Between a robot's roll reducer and its wrist fork sits this piece, which turns with both and also carries a Ø40 shaft running through it at 3,100 rpm. From the reducer's face, counted toward the fork: the reducer has a Ø90 recess 12 deep, ten M10 screws on Ø124 and face O-rings out to Ø156; the fork's face is at 20 mm, with a Ø150 register 11 deep and 24 M8 threads on Ø194; the shaft's two 40x62x12 bearings lie at 0 to 12 and 61 to 73 mm, and its 45x62x8 seal at -10 to -2. To find the joint's zero position, a gauge pin on the reducer's standing case points at the axis at 15 mm, 240° anticlockwise, seen from the fork, from an M10 screw that stands midway between two M8. Hex keys 8 mm across must pass outside the piece to screws on Ø224, the joint takes 3,000 N m of torque and about 1,900 N m of bending, and 1,500 are needed a year.

Two screw joints and two bearing seats have to be true to one another, so I make them in one piece of C45. Turned from bar it would waste most of a Ø212 blank on a Ø78 nose; a forging comes close to the shape.

The Ø176 step covers the O-rings and takes the ten M10 threads, 21 deep. The rim behind it is Ø212 and 10 thick. That size is boxed in: the M8 heads reach out to Ø207, and the passing keys come in to about Ø215. The heads lie in the 10 mm step, 2 mm clear of the reducer's face.

The nose has an 8 mm wall and holds the second bearing 61 mm from the first, centre to centre. Between them the bore narrows to Ø57, a shoulder for both. Both seats are ground in one holding. A small conical notch in the rim marks the zero position.

The model, in build123d:

```python
"""Fork flange. Z runs from the roll reducer (A4) toward the fork; z = 0 is the wrist's centre, and the reducer's face is at z = -330."""

import math
from dataclasses import dataclass
from typing import NamedTuple
from build123d import *

class Holes(NamedTuple):
    """Like holes that go down from a face. kind: drill, spot (flat bottom), point (ends in the drill's point), ream, fit (reamed down to the point), tap (blind), nut (tapped through) or notch (a cone)."""
    face: Plane
    spots: list
    d: float
    depth: float
    kind: str = "drill"
    fine: float = 0  # the pitch of a fine thread

    @property
    def pitch(self):
        return self.fine or PITCH[self.d]

    @property
    def tap_drill(self):
        return self.d - self.fine if self.fine else TAP_DRILL[self.d]


class Turned(NamedTuple):
    """A round piece from z = start upward: steps of (diameter, z where it ends), grooves (diameter, from, to), and cones that lead a seal on {z of the edge: height}."""
    start: float
    outside: list
    inside: list = []
    grooves: list = []
    bore_grooves: list = []
    cones: dict = {}
    bore_cones: dict = {}


@dataclass(eq=False)
class Reducer:
    """A cycloidal reducer. Its carrier's face is z = 0; nose, flange_top, seat and length are depths below it."""
    carrier_d: float
    core_d: float
    nose_d: float
    flange_d: float
    spigot_d: float
    nose: float
    flange_top: float
    seat: float
    length: float
    input_d: float
    case_spots: list
    case_screw: float
    face_rings: tuple = ()  # bores of the O-rings in the carrier's face
    ears: float = 0  # their width, where the flange is cut away between its screws


def polar(r, angle, about=(0, 0)):
    return about[0] + r * math.cos(math.radians(angle)), about[1] + r * math.sin(math.radians(angle))


def ring(r, count, first=0.0, about=(0, 0)):
    return [polar(r, first + 360 * k / count, about) for k in range(count)]


def top(z, x=0.0, y=0.0):
    """A face that looks along +Z."""
    return Plane((x, y, z), (1, 0, 0), (0, 0, 1))


def under(z, x=0.0, y=0.0):
    """A face that looks along -Z; its y runs against the piece's."""
    return Plane((x, y, z), (1, 0, 0), (0, 0, -1))


def radial(r, angle, z, rise=0.0, about=(0, 0)):
    """A face that looks away from the Z axis, and up by rise degrees."""
    return Plane((*polar(r, angle, about), z), (*polar(1, angle + 90), 0), (*polar(1, angle), math.tan(math.radians(rise))))


def flipped(face):
    return Plane(face.origin, face.x_dir, -face.z_dir)


def within(frame, face):
    """A face that is given in another face's coordinates."""
    return Plane(frame.location * face.location)


def notch(face, spot=(0, 0)):
    return Holes(face, [spot], 5, 3, "notch")


LEAD_IN = 0.5
TURNED_CONE_ANGLE = 20
POINT = 0.6  # depth of a 118 degree drill point, in radii
SLIP = 0.06
SEAT_PLAY = 0.012  # g6 on a shaft, H7 in a housing: for a ring that stands still against it
PITCH = {3: 0.5, 4: 0.7, 5: 0.8, 6: 1, 8: 1.25, 10: 1.5, 12: 1.75, 16: 2, 20: 2.5, 24: 3}
TAP_DRILL = {3: 2.5, 4: 3.3, 5: 4.2, 6: 5, 8: 6.8, 10: 8.5, 12: 10.2, 16: 14, 20: 17.5, 24: 21}
CLEAR = {3: 3.4, 4: 4.5, 5: 5.5, 6: 6.6, 8: 9, 10: 11, 12: 13.5, 16: 17.5, 20: 22, 24: 26}
A4_REDUCER = Reducer(202, 170, 206, 242, 196, 23, 52, 152, 162, 55, ring(112, 18, 10), 10, (100, 150))  # the carrier's screws come out between its two O-rings
A6_REDUCER = Reducer(166, 124, 168, 198, 150, 24, 32, 57, 88, 30, ring(92, 20, 9), 6)
A4_CARRIER_SPOTS = ring(62, 10)
A4_RECESS = 12
WRIST_NOTCHES = {A4_REDUCER: radial(106, 240, 15), A6_REDUCER: radial(95, 270, 6)}  # in the flanges that these reducers carry
A4_FACE = -330
FORK_REAR = -310
FORK_SPIGOT = 150
FORK_SPIGOT_LENGTH = 10
FORK_FLANGE = Turned(A4_FACE - A4_RECESS + 1, [(90 - SLIP, A4_FACE), (176, FORK_REAR - 10), (212, FORK_REAR), (FORK_SPIGOT - SLIP, FORK_REAR + FORK_SPIGOT_LENGTH), (78, -257)],
                     [(62 + SEAT_PLAY, -318), (57, -269), (62 + SEAT_PLAY, -257)])
FORK_SPOTS = ring(97, 24, 7.5)
FORK_FLANGE_HOLES = [Holes(under(FORK_REAR - 10), FORK_SPOTS, CLEAR[8], 10), Holes(under(A4_FACE), A4_CARRIER_SPOTS, 10, 21, "tap"), notch(within(top(A4_FACE), WRIST_NOTCHES[A4_REDUCER]))]
CUT = Mode.SUBTRACT
STANDING = (Align.CENTER, Align.CENTER, Align.MIN)


def outline(points):
    """A sketch through corners (x, y) or (x, y, radius)."""
    flat = [p[:2] for p in points]
    clockwise = sum(a[0] * b[1] - b[0] * a[1] for a, b in zip(flat, flat[1:] + flat[:1])) < 0
    with BuildSketch() as sketch:
        Polygon(*(flat[::-1] if clockwise else flat), align=None)
        for x, y, radius in (p for p in points if len(p) == 3):
            fillet(sketch.vertices().sort_by_distance((x, y, 0))[0], radius)
    return sketch.sketch


def spin(points, face=Plane.XY, mode=Mode.ADD, arc=360.0):
    """Revolves a section of (r, z) corners about a face's normal."""
    return revolve(Plane(face.origin, face.x_dir, -face.y_dir) * outline(points), Axis(face.origin, face.z_dir), arc, mode=mode)


def disc(d, z0, z1, face=Plane.XY, mode=Mode.ADD, spots=((0, 0),), taper=0.0):
    """Round bosses or holes from z0 to z1; with a taper they narrow toward z1."""
    start = face.offset(z0) if z1 > z0 else flipped(face.offset(z0))
    with Locations(start), Locations(*[(x, y if z1 > z0 else -y) for x, y in spots]):
        if taper:
            Cone(d / 2, d / 2 - abs(z1 - z0) * math.tan(math.radians(taper)), abs(z1 - z0), align=STANDING, mode=mode)
        else:
            Cylinder(d / 2, abs(z1 - z0), align=STANDING, mode=mode)


def pilot_depth(holes):
    """How deep the drill's full diameter goes under a blind thread or a reamed hole."""
    return holes.depth + (2 * holes.pitch if holes.kind == "tap" else 1)


def drill(*sets):
    tools = []
    for holes in sets:
        sizes = [(holes.d, holes.depth)]
        if holes.kind in ("tap", "ream"):
            sizes.append((holes.tap_drill if holes.kind == "tap" else ream_drill(holes.d), pilot_depth(holes)))
        steps = [p for k, (d, depth) in enumerate(sizes) for p in ((d / 2, 0, -sizes[k - 1][1] * k), (d / 2, 0, -depth))]
        if holes.kind == "notch":
            steps = [(holes.d / 2, 0, 0), (1, 0, 1 - holes.d / 2), (1, 0, -holes.depth)]
        if holes.kind == "fit":
            steps.append((ream_drill(holes.d) / 2, 0, -holes.depth))
        r, _, floor = steps[-1]
        tool = Solid.revolve(Face(Wire.make_polygon([(0, 0, 0), *steps, (0, 0, floor - POINT * r * (holes.kind in ("point", "fit")))])), 360, Axis.Z)
        tools += [holes.face.location * Pos(x, y) * tool for x, y in holes.spots]
    add(tools, mode=CUT)


def ream_drill(d):
    return round(d - (0.2 if d <= 13 else 0.5), 1)


def stepped(start, steps, inside=False, cones=(), angle=TURNED_CONE_ANGLE, lead=LEAD_IN):
    """The (r, z) line along steps, with a lead-in on every edge that stands out; a step too low for a shoulder is all lead-in."""
    def lead_in(rise, z):
        if z in cones:
            height = min(rise, cones[z])
            return height, height / math.tan(math.radians(angle))
        height = rise if rise < 0.7 else min(lead, rise / 2)
        return height, height

    way, line = -1 if inside else 1, []
    for k, (d, end) in enumerate(steps):
        r, begin = d / 2, steps[k - 1][1] if k else start
        rises = [way * (d - steps[n][0]) / 2 if 0 <= n < len(steps) else r for n in (k - 1, k + 1)]
        (before, run_in), (after, run_out) = map(lead_in, rises, (begin, end))
        line += [(r - way * before, begin), (r, begin + run_in)] if before > 0 else [(r, begin)]
        line += [(r, end - run_out), (r - way * after, end)] if after > 0 else [(r, end)]
    return [p for k, p in enumerate(line) if not k or math.dist(p, line[k - 1]) > 1e-6]


def turn(shape):
    """Revolves a Turned shape."""
    bore = stepped(shape.start, shape.inside, True, shape.bore_cones) if shape.inside else [(0, shape.start), (0, shape.outside[-1][1])]
    spin(stepped(shape.start, shape.outside, False, shape.cones) + bore[::-1])
    for d, z0, z1 in shape.grooves:
        spin([(d / 2, z0), (d, z0), (d, z1), (d / 2, z1)], mode=CUT)
    for groove in shape.bore_grooves:
        disc(*groove, mode=CUT)


with BuildPart() as flange:
    turn(FORK_FLANGE)
    drill(*FORK_FLANGE_HOLES)

result = flange.part
```
